Two taper roller bearings of 25 x 52 x 16.25 mm carry a lifting arm on a fixed 25 mm pin, and this part sets the distance between their inner rings. Those rings' facing ends are 104 apart at zero play and 32 across; the bearings need 0.02 to 0.05 of end play. The outer rings start 1.25 further in than the inner rings' ends and have a 41 mm opening, and between them the arm's boss is bored 45. End caps clamp the whole stack with about 12 kN. The pin is pushed through last, so the part must lie nearly central without it. It stands still while the arm swings 34° each way, sealed from dust. We need 40 a year.

Its length is what matters: too short, and the clamping screws would load the rollers. It is turned from S355 slightly over its nominal 104 mm and faced on the bench to suit its own pair of bearings.

The ends are 32 mm across, like the faces they press on, and 8 long. That keeps the thicker body 6.75 mm away from the outer rings, which it could not enter. The body is 44 mm, so it lies within 0.5 mm of centre in the 45 mm boss, and the 25.5 mm bore lets the pin, with a lead-in of 0.5 mm on its end, find its way through. The pin then lifts the spacer and keeps it over 0.2 mm clear of the boss. A 26 mm bore would leave 0.5 mm round the pin, as much as the body has in the boss, so the pin wouldn't lift the spacer, and the caps could clamp it where it touches the boss, which would then rub on it at every swing and shed metal beside the bearings.

On the end faces, 31 mm across inside their 0.5 mm lead-ins, the clamp gives 12,000 / 244 = 49 MPa. The spacer shortens by less than 0.01 mm, which is under half of the least end play.

The model, in build123d:

```python
"""Head spacer."""

from collections import namedtuple
from functools import cache
from build123d import *

EDGE = 0.5  # lead-in on turned corners
Taper = namedtuple("Taper", "bore od width inner outer corner roller count angle lean apex reach")
T30205 = Taper(25, 52, 16.25, 15, 13, 1, 6.3, 16, 13.86, 11.92, -82.89, 93.2)
CHEEK_GAP = 164
BOSS_RECESS = 9
BOSS_GAP = 6
BOSS_SHOULDER = 45
PIN_D = 25
LOW = (Align.CENTER, Align.CENTER, Align.MIN)
DOWN = (0, 0, -1)
Bore = namedtuple("Bore", "at along d depth blind pitch reamed sink")


def drilled(points, along, d, depth, blind=False, reamed=False, sink=0):
    return [Bore(tuple(at), along, d, depth, blind, 0, reamed, sink) for at in points]


def cut(bores):
    """Sinks holes in the part being built. A blind hole ends in the drill's point, and a blind thread has some plain core under it."""
    for b in bores:
        core, deep = round(b.d - b.pitch - 0.3 * b.reamed, 1), b.depth + 3 * b.pitch
        mouth = Plane(b.at, z_dir=b.along)
        with Locations(mouth):
            Cylinder(b.d / 2, b.depth, align=LOW, mode=Mode.SUBTRACT)
            if b.sink:
                Cone(b.sink / 2, b.d / 2, (b.sink - b.d) / 2, align=LOW, mode=Mode.SUBTRACT)
            if b.blind and core < b.d - 0.1:
                Cylinder(core / 2, deep, align=LOW, mode=Mode.SUBTRACT)
        if b.blind:
            with Locations(mouth.offset(deep)):
                Cone(core / 2, 0, 0.3 * core, align=LOW, mode=Mode.SUBTRACT)


def contour(steps, inside=False):
    """The (r, z) line of a turned piece from its steps (diameter, length), with a lead-in on each proud corner."""
    line, z, way = [], 0, 1 if inside else -1
    for k, (d, length) in enumerate(steps):
        before, after = ((steps[i][0] - d) * way > 2 * EDGE if 0 <= i < len(steps) else True for i in (k - 1, k + 1))
        line += [(d / 2 + way * EDGE, z), (d / 2, z + EDGE)] if before else [(d / 2, z)]
        z += length
        line += [(d / 2, z - EDGE), (d / 2 + way * EDGE, z)] if after else [(d / 2, z)]
    return line


def turned(outside, inside=(), bores=()):
    """A piece about z, from z = 0 upward."""
    length = sum(step[1] for step in outside)
    with BuildPart() as piece:
        with BuildSketch(Plane.XZ):
            Polygon(*contour(outside), *(contour(inside, True)[::-1] if inside else [(0, length), (0, 0)]), align=None)
        revolve(axis=Axis.Z)
        cut(bores)
    return piece.part


HEAD_BOSS_L = CHEEK_GAP - 2 * BOSS_GAP


def spacer_steps(boss):
    """Its ends bear on the two cones; its middle keeps it central in the boss until the pin comes in and lifts it clear."""
    length, end = boss - 2 * (BOSS_RECESS + T30205.inner), (PIN_D + 7, 8)
    return [end, (BOSS_SHOULDER - 1, length - 2 * end[1]), end], (), drilled([(0, 0, length)], DOWN, PIN_D + 0.5, length)


@cache
def make_head_spacer():  # faced to length on the bench for 0.02 to 0.05 of end play, so that the caps' screws don't load the rollers
    return turned(*spacer_steps(HEAD_BOSS_L))


result = make_head_spacer()
```
